- One of four claws that close together round an apple of 70 to 110 mm and pull it off the tree.
- Datum: the gripper's axis, at the level of the claw's pin. The 3 mm pin lies 25 mm from the axis, in a slot 12.6 mm wide.
- A spool on the axis drives all four: groove 8 mm wide, core 7.6 mm across, level with the pins when the claws are 1 mm of its travel from fully open. It slides 6.5 mm and must swing each claw 22°. Its push is 88 N per claw.
- The fruit rests on a ring 51 mm ahead of the pins; the centre of an 80 mm apple lies 89 mm ahead.
- A rubber pad, 20 mm wide and 2 mm thick, is bonded to the inner face.
- No sharp edges towards fruit or branches. Wet, sunny.
- 40 a year.

To pull fruit, the claw must touch it beyond its widest point. The inner face is therefore an arc that bulges out round the apple and turns back in, with the tip 125 mm ahead of the pin. The claw is a petal up to 41 mm wide with a rounded back and tip, about 8 mm thick at its belly and 5 mm at the end. Left plain, it would have sharp edges towards the fruit: square along both sides of the inner face, and 74° across the tip. All edges of the petal are therefore rounded to a radius of 1 mm.

The spool's travel sets the lever: 6.5 / 17 = 0.38 rad, or 22°. At 17 mm, 88 N gives 88 × 17 / 92 = 16 N on the fruit.

The lever ends in a 7.8 mm round nose that rolls in the 8 mm groove. Four levers 12 mm wide would collide there, 4 mm from the axis, so each tapers to 6 mm.

Such curves suit powder printing in PA12, with no mould for 40 a year. The lever is most stressed just inside the pin, at about 88 × 13 / 180 = 6 MPa, so plain nylon serves.

CAD program (CadQuery, mm):

```python
"""Finger. A bellied petal with a round back and tip, on a lug whose lever reaches into the spool.

The gripper's axis is z, which points to the tip; the pin lies at z = 54.
"""

import cadquery as cq

FINGER_PIN, PIN_HOLE, FINGER_LEVER, FINGER_W, FINGER_LUG = (25, 54), 3, 17, 44, 12
SPOOL_GROOVE = 8

FINGER_BACK = [(40, 60), (69, 120), (65, 180)]
FINGER_FACE = [(60, 180), (61, 122), (24, 64)]  # the pads meet an apple of 70 to 110 mm 12 degrees or more past its equator, and the tips close behind it

r, high = FINGER_PIN
back = (
    cq.Workplane("XZ")
    .moveTo(*FINGER_BACK[0])
    .threePointArc(*FINGER_BACK[1:])
    .lineTo(0, FINGER_BACK[-1][1])
    .lineTo(0, FINGER_BACK[0][1])
    .close()
    .revolve(360, (0, 0, 0), (0, 1, 0))
    .rotate((0, 0, 0), (0, 0, 1), 180)  # the seam lies opposite the petal, and is cut away
)
hollow = (
    cq.Workplane("XZ", origin=(0, 80, 0))
    .moveTo(*FINGER_FACE[0])
    .threePointArc(*FINGER_FACE[1:])
    .lineTo(FINGER_FACE[-1][0], 50)
    .lineTo(-80, 50)
    .lineTo(-80, 190)
    .lineTo(FINGER_FACE[0][0], 190)
    .close()
    .extrude(160)
)
top = FINGER_BACK[-1][1] - 1
front = (
    cq.Sketch()
    .polygon([(14, top), (FINGER_W / 2, 100), (13, 59), (-13, 59), (-FINGER_W / 2, 100), (-14, top), (14, top)])
    .vertices(">Y")
    .fillet(13)
    .reset()
    .vertices("<X or >X")
    .fillet(150)
    .reset()
)
part = back.cut(hollow).intersect(cq.Workplane("YZ").placeSketch(front).extrude(90))

# all edges of the petal, but not the lines along x where its sides run on smoothly above the heel
creases = part.edges().filter(lambda e: e.Center().z < 61 or abs(e.tangentAt(0.5).x) < 0.99)
part = creases.fillet(1)  # spares fruit and branches

lug = (
    cq.Workplane("XZ", origin=(0, FINGER_LUG / 2, 0))
    .polyline([
        (r - FINGER_LEVER, high - 2.3),
        (r, high - 5),
        (r + 5, high - 2),
        (r + 12, high + 9),
        (r, high + 9),
        (r - 4, high + 5),
        (r - FINGER_LEVER, high + 2.3),
    ])
    .close()
    .extrude(FINGER_LUG)
)
for x, radius in ((r, 6), (r - FINGER_LEVER, SPOOL_GROOVE / 2 - 0.1)):
    lug = lug.union(cq.Workplane("XZ", origin=(x, FINGER_LUG / 2, high)).circle(radius).extrude(FINGER_LUG))
part = part.union(lug)

tip = r - FINGER_LEVER - SPOOL_GROOVE / 2
for side in (-1, 1):  # the levers' ends taper, to meet in the spool
    part = part.cut(
        cq.Workplane("XY")
        .polyline([(tip, side * 3), (tip + 6, side * (FINGER_LUG / 2 + 0.5)), (tip, side * (FINGER_LUG / 2 + 0.5))])
        .close()
        .extrude(high + 6)
    )

pin_hole = cq.Workplane("XZ", origin=(r, FINGER_W / 2, high)).circle((PIN_HOLE + 0.4) / 2).extrude(FINGER_W)
result = part.cut(pin_hole)
```
